The back of a robot's elbow is open, so that a motor can be fitted. This cap closes it and is often the first thing to hit a wall.
Datum: the elbow axis at the arm's middle, z along the neck, x toward the motor's side. The neck ends at z 103, with flat sides at y ±56 and a crown of radius 108 about x 0; the cap should carry that outline on. The elbow offers M4 threads at x 50, y ±47, z 80, facing +x, 9 mm deep, and at x −47, y ±48, z −68, facing −z, 10 mm deep. A drum, left as cast, surrounds the axis; its radius is 76.1 at y ±56.
Inside, the motor is 40 mm square, centred on x 81.5, from z 99 to −1. Fork cheeks pass at y ±65.
IP40, 1,500 a year.

The cap continues the neck's section straight back to z 6, just short of the elbow's axis, then sweeps it round a line there to the heel. So it has no step to catch. At y ±56 it clears the fork by 9 mm on each side. A 3 mm wall puts the inside of the crown at 105 mm, and the motor reaches 101.5. Below z 6 the crown curves in lengthwise too, so the motor's corners at y ±20 and z −1 come closest. They lie 103.7 mm from the crown's centre at z 6, so the least gap is 1.3 mm.

I cast it in A356, which dents where a plastic shell might crack. The screws come from two directions: two along x through columns 33 mm long, two along z through lugs 4 mm thick. A steel core couldn't draw past both, so a sand core forms the inside.

M4 × 40 screws in the columns reach 7 mm into the elbow, and M4 × 12 in the lugs reach 8 mm. The heads sit in counterbores.

For IP40, no gap may let a 1 mm wire in. The seam to the neck is 0.5 mm, but a sand casting can stray by about 0.8 mm over the 170 mm from the face at z −68 to the neck. Left as cast, the seam could open to 1.3 mm, or the cap could foul the neck. So the cap is cast with 1.5 mm of stock on its faces at x 50 and z −68 and on its edge at the neck, and all three are milled. The elbow's faces there are milled too; with ±0.1 mm on each part, the seam stays between 0.3 and 0.7 mm.

The drum stays as cast, and so does the cap's edge round it. At radius 77 that edge would leave 0.9 mm, which scatter could open past 1 mm, or close, so that the drum held the cap off its seats. I draw it at radius 78. That leaves 1.9 mm, which 0.8 mm of scatter on each side can't use up, but which lets a wire in. A bead of silicone closes this gap once the cap is on, and has to be cut and renewed whenever the cap comes off.

The model, in CadQuery:

```python
"""Elbow cap."""

import math
import cadquery as cq

ELBOW_OFFSET = 50
COVER_WALL = 3
CLEARANCE = {3: 3.4, 4: 4.5, 5: 5.5, 6: 6.6, 8: 9}
COUNTERBORE = {3: 6.5, 4: 8, 5: 10, 6: 11, 8: 20}

ELBOW_R = 76
NECK_X = 58
NECK_Y = 56
NECK_END = 170
CAP_R = ELBOW_OFFSET + NECK_X
CAP_FRONT, CAP_HEEL, CAP_CENTRE, HEEL_ANGLE = 103, -68, 6, 199
CAP_REAR_SCREWS, CAP_TOP_SCREWS, CAP_LUG = [(-47, -48), (-47, 48)], [(-47, 80), (47, 80)], 4
CAP_SEAM, DRUM_GAP = 0.5, 2  # the seam is milled; the gap leaves room for the scatter of two castings, and is closed with silicone


def taut(plane, a, b):
    """The line that runs taut round two circles (u, v, r)."""
    along = math.atan2(b[1] - a[1], b[0] - a[0])
    lean = math.acos((a[2] - b[2]) / math.dist(a[:2], b[:2]))

    def on(circle, angle):
        u, v, r = circle
        return (u + r * math.cos(angle), v + r * math.sin(angle))

    return (
        plane.moveTo(*on(a, along - lean))
        .lineTo(*on(b, along - lean))
        .threePointArc(on(b, along), on(b, along + lean))
        .lineTo(*on(a, along + lean))
        .threePointArc(on(a, along + math.pi), on(a, along - lean))
        .close()
    )


def neck_section(inset=0):
    """Flat sides and a crown with round corners, from the elbow's axis outwards."""
    r, y, corner = CAP_R - inset, NECK_Y - inset, 8 - inset
    u = math.sqrt((r - corner) ** 2 - (y - corner) ** 2)
    k = r / (r - corner)
    return (
        cq.Workplane("XY", origin=(0, 0, CAP_CENTRE))
        .moveTo(0, -y)
        .lineTo(u, -y)
        .tangentArcPoint((k * u, -k * (y - corner)), relative=False)
        .threePointArc((r, 0), (k * u, k * (y - corner)))
        .tangentArcPoint((u, y), relative=False)
        .lineTo(0, y)
        .close()
    )


def elbow_hull(inset=0):
    """The neck's section runs straight back to z 6, then round a line along y there to the heel."""
    angle = math.radians(HEEL_ANGLE)
    heel = cq.Vector(math.cos(angle), 0, math.sin(angle))
    behind = cq.Workplane(
        cq.Plane(origin=heel * (ELBOW_R - 1 - inset), xDir=(0, 1, 0), normal=heel)
    ).rect(300, 300).extrude(100)
    return (
        neck_section(inset)
        .revolve(170, (0, 0, 0), (0, 1, 0))
        .cut(behind)
        .faces(cq.selectors.DirectionMinMaxSelector(heel))
        .edges("<Z")
        .fillet(6 - inset)
        .union(neck_section(inset).extrude(NECK_END - CAP_CENTRE))
    )


# The part of the hull that is the cap
cap_zone = (
    cq.Workplane("XZ")
    .polyline([
        (-100, -130), (130, -130), (130, CAP_FRONT - CAP_SEAM), (ELBOW_OFFSET, CAP_FRONT - CAP_SEAM),
        (ELBOW_OFFSET, 0), (-20, CAP_HEEL), (-100, CAP_HEEL),
    ])
    .close()
    .extrude(70, both=True)
)
drum = cq.Workplane("XZ").circle(ELBOW_R + DRUM_GAP).extrude(70, both=True)
outside = elbow_hull().intersect(cap_zone).cut(drum)

# The room inside, less the screw bosses
room = elbow_hull(COVER_WALL)
for s in (-1, 1):
    top = cq.Workplane("YZ", origin=(ELBOW_OFFSET - 1, 0, 0))
    room = room.cut(taut(top, (s * 47, 80, 6.5), (s * 56, 80, 7)).extrude(CAP_R - ELBOW_OFFSET + 1))
    rear = cq.Workplane("XY", origin=(0, 0, CAP_HEEL + 1))
    room = room.cut(taut(rear, (-47, s * 48, 6.5), (-58, s * 56, 10)).extrude(-CAP_R - CAP_HEEL - 1))

CAP_TOP_SEAT = ELBOW_OFFSET + 33
top_seat = cq.Workplane("YZ", origin=(CAP_TOP_SEAT, 0, 0)).pushPoints(CAP_TOP_SCREWS)
rear_seat = cq.Workplane("XY", origin=(0, 0, CAP_HEEL - CAP_LUG)).pushPoints(CAP_REAR_SCREWS)

result = (
    outside.cut(room)
    .cut(top_seat.circle(COUNTERBORE[4] / 2).extrude(18))
    .cut(top_seat.circle(CLEARANCE[4] / 2).extrude(ELBOW_OFFSET - CAP_TOP_SEAT - 1, combine=False))
    .cut(rear_seat.circle(COUNTERBORE[4] / 2).extrude(-14))
    .cut(rear_seat.circle(CLEARANCE[4] / 2).extrude(CAP_LUG + 1, combine=False))
)
```
